The small latch on our nail nipper must stay where the user puts it, upright or folded, and this spring does that. Measure from the latch's hinge axis: x away from the jaws, y toward the opposite handle.

The spring is anchored in a blind hole in the handle, 1.2 mm across and 3.56 mm deep to the start of a 118° drill point. It enters the handle's face at (−18.9, −7.9) and leans 50° to x, toward the hinge. The other end works in a 1.7 mm slit under the latch's heel. Upright, the heel shows a flat 2.65 mm below the axis, tilted 7° to x, and a kick face 0.75 mm past the axis along that flat. While folding, its round reaches about 3.3 mm from the axis, and a tooth then drops behind the spring's end.

No separate fastener, please. The latch weighs only 0.02 N, so a few newtons will do. 134 °C steam, 20,000 a year.

One piece of 1.2 mm stainless spring wire, type 301, fills the hole and has 0.25 mm to spare on each side in the slit. It needs a single bend, which suits a wire former.

The leg goes 3.8 mm into the hole. Its 0.4 mm end chamfer lets it seat in the drill's cone, so the depth is set without a shoulder. The wire is bent to 39.5°, 3.5° less than the 43° it takes in the tool, so the arm presses up on the heel, and that preload wedges the leg; the latch above keeps it from backing out.

A 5 mm bend radius, over four wire diameters, turns the leg into an arm at 7°, lying along the heel's flat. The arm is long enough to sink the 0.6 mm or so that the round asks of it. It ends 0.6 mm past the hinge axis, 0.15 mm short of the kick, so it also stops the latch from swinging outward. The chamfer there lets the tooth ride over and drop behind.

CAD program (CadQuery, mm):

```python
"""Latch spring, in the shape it takes in the tool with the latch upright. The latch's hinge axis is at x = 100.5, y = -13."""

import math
import cadquery as cq

BOW_X, BOW_Y, BOW_R = 76, 21.2, 58  # crown and radius of the inner face
PIN_X = 100.5
PIN_Y = 13
WIRE_D, WIRE_X, WIRE_R, WIRE_SLOPE, WIRE_LEG = 1.2, 81.6, 5, 7, 50  # slopes of the arm and of the leg
WIRE_DEPTH = 3.8
WIRE_END, WIRE_CHAMFER = 0.6, 0.4  # the arm ends this far past the hinge pin
HEEL_FLAT = 2.65


def polar(length, angle):
    a = math.radians(angle)
    return cq.Vector(length * math.cos(a), length * math.sin(a), 0)


def on_bow(x):
    return cq.Vector(x, BOW_Y - BOW_R + (BOW_R**2 - (x - BOW_X) ** 2) ** 0.5, 0)


leg_dir, arm_dir = polar(1, WIRE_LEG), polar(1, WIRE_SLOPE)
seat = cq.Vector(WIRE_X, -on_bow(WIRE_X).y, 0)
arm = cq.Vector(PIN_X, -PIN_Y, 0) + polar(HEEL_FLAT + WIRE_D / 2, WIRE_SLOPE - 90)
knee = seat + leg_dir * ((arm - seat).cross(arm_dir).z / leg_dir.cross(arm_dir).z)

start = seat - leg_dir * WIRE_DEPTH
end = arm + arm_dir * WIRE_END
setback = WIRE_R * math.tan(math.radians(WIRE_LEG - WIRE_SLOPE) / 2)
bend_start = knee - leg_dir * setback
bend_end = knee + arm_dir * setback


def wire_path():
    """Centre line of the latch spring, from the leg in the handle to the arm that bears on the latch's heel."""
    return (
        cq.Workplane("XY")
        .moveTo(start.x, start.y)
        .lineTo(bend_start.x, bend_start.y)
        .tangentArcPoint((bend_end.x, bend_end.y), relative=False)
        .lineTo(end.x, end.y)
        .wire()
    )


result = (
    cq.Workplane(cq.Plane(origin=start, xDir=(0, 0, 1), normal=leg_dir))
    .circle(WIRE_D / 2)
    .sweep(wire_path())
    .faces("%PLANE")
    .edges()
    .chamfer(WIRE_CHAMFER)
)
```
